Through this pane a user sees the test tubes inside a laboratory instrument without opening it. It lies in the outer face of a moulded PC-ABS door. Datum: bench level (z up) and a line 1.3 behind the door's front edge (y back), in mm.
- Recess: 2 deep, z 54.5 to 148, ending at y = 188 and open at the front edge.
- Behind it a ledge, 1.8 thick, surrounds a viewing opening of y 7–181, z 62.5–140.
- The ledge has six through holes, at y = 12, 95 and 178, each at z = 58.5 and 144. (178, 58.5) is round, 3.0. (12, 58.5) is a slot, 4.6 along y by 3.0. The others are 4.6.
- It must sit flush, dim the view and survive knocks.
- No fixing may show outside.
- 1,500 a year.

Knocks rule out acrylic, so the pane is tinted polycarbonate, 2 thick to lie flush. It is moulded, because six pegs can then grow from its back and no fixing breaks the face. Whoever sees the tubes through the tint would also see the pegs and glue in the ledge, so the face has an opaque printed border that reaches in to the viewing opening: 7.8 wide at top and bottom, 7 at the front and 6.8 at the rear. It goes on the outer face, because a print on the back would have a gap at each peg. There it meets wipes and scratches, so the ink is a hard two-part one for polycarbonate. Solid pegs of 2.9 on a pane of 2 would also draw sink marks into the face; a bore of 1.5 in each, down to the pane's back, leaves walls of 0.7 and prevents that.

The pegs are 2.9 in diameter and 1.8 long, level with the back of the ledge. One fits the round hole and fixes the position. The one in the slot stops rotation but allows for a difference in length over the 166 mm between them. The other four stand free in 4.6 holes, which fill with glue and give it something to grip.

The outline leaves 0.2 to the recess at top, bottom and rear. The front edge stands 1.3 behind the recess's open end, and the gate can go there, off the faces that seat.

The part in CadQuery (millimetres):

```python
"""Side window."""

import cadquery as cq

WIDTH = 345
SIDE = WIDTH / 2
PANEL_Y0 = -1.5
SIDE_WINDOW_Y, SIDE_WINDOW_Z, PANE = 188, (54.5, 148), 2
WINDOW_PEGS = [(y, z) for y in (178, 12, 95) for z in (58.5, 144)]
PEG_D, PEG_BORE = 2.9, 1.5

# An opaque border is printed on the outer face, from the edges to the viewing opening; it is not drawn
y0, y1 = PANEL_Y0 + 1.5, SIDE_WINDOW_Y - 0.2
z0, z1 = SIDE_WINDOW_Z[0] + 0.2, SIDE_WINDOW_Z[1] - 0.2
pane = cq.Workplane("XY", origin=(-SIDE, y0, z0)).box(PANE, y1 - y0, z1 - z0, centered=False)

pegs = (
    cq.Workplane("YZ", origin=(-SIDE + PANE, 0, 0))
    .pushPoints(WINDOW_PEGS)
    .circle(PEG_D / 2)
    .circle(PEG_BORE / 2)  # thin walls leave no sink marks in the face
    .extrude(1.8)
)

result = pane.union(pegs)
```
